An underwater glider has a flooded nose fairing, and we need the piece that ties its tip back to the pressure hull's aluminium front cap. Taking the cap's flat face as datum, there is a blind M6 thread there, 12.5 mm deep, and the back of the fairing's boss lies 164 mm ahead on the same axis. A stainless steel M6 screw comes through the boss from the front and reaches 11 mm past its back. Between the two, the piece runs through a 13 mm bore in a foam float. It carries no sea pressure, only the fairing and the clamping of its two threaded ends, each tightened to about 2 N m. It stands in seawater for weeks and must come out again with hand tools. Each glider takes two, so 80 a year.

The job is a 164 mm spacer with a male thread at one end and a female one at the other, so I make it in one piece from hexagon bar. The bar is 9.525 mm across flats and 11.0 across corners, which leaves 1 mm all round in the float's bore, and a spanner fits anywhere along it.

The stud is 10 mm long in a 12.5 mm hole, so the shoulder seats before the thread bottoms. A 2 mm relief behind the thread lets it seat flat. That neck is 4.5 mm across: 2 N m pulls with about 1.7 kN, or 105 MPa, against a yield of about 240 for 6061-T6. The front end is tapped 15 mm deep for the screw's 11.

Aluminium matches the cap, so that joint sets up no galvanic pair, and anodising protects it from the sea. Before that it needs only sawing, turning, threading and tapping. The front end is another matter: the stainless screw and the aluminium thread are a galvanic pair, and driving the screw scrapes the anodising. So the screw goes in with insulating paste, fresh each time, or the thread corrodes and the screw seizes.

The part in CadQuery (millimetres):

```python
"""Nose post. Its front end, on the fairing's boss, is z = 0, and z points aft; the cap's face is z = 164. Stations (_X) count aft from the fairing's tip."""

import math

import cadquery as cq

HEX_LARGE = 9.525
PITCH = {2: 0.4, 2.5: 0.45, 3: 0.5, 4: 0.7, 5: 0.8, 6: 1, 8: 1.25}  # ISO coarse threads
LEAD_IN = 0.5
FRONT_FACE_X = 193
NOSE_BOSS_X = 29
ROD_TAP = {5: 12, 6: 15}


def tapped(body, face, m, depth):
    """A blind thread, and the tap drill's hole under it."""
    return (
        body.faces(face).workplane(origin=(0, 0, 0)).hole(m, depth)
        .faces(face).workplane(origin=(0, 0, 0)).hole(m - PITCH[m], depth + 2 * PITCH[m])
    )


def tie_rod(flats, length, m, stud):
    """Hexagon bar, tapped at z = 0, with a stud at the other end."""
    root, relief = m / 2 - 0.75 * PITCH[m], 2
    bar = cq.Workplane("XY").polygon(6, flats / math.cos(math.radians(30))).extrude(length)
    end = (
        cq.Workplane("XZ")
        .polyline([(0, length), (root, length), (root, length + relief), (m / 2, length + relief), (m / 2, length + stud - LEAD_IN),
                   (m / 2 - LEAD_IN, length + stud), (0, length + stud)])
        .close()
        .revolve(360, (0, 0, 0), (0, 1, 0))
    )
    return tapped(bar.union(end), "<Z", m, ROD_TAP[m])


NOSE_POST = (HEX_LARGE, FRONT_FACE_X - NOSE_BOSS_X, 6, 10)

result = tie_rod(*NOSE_POST)
```
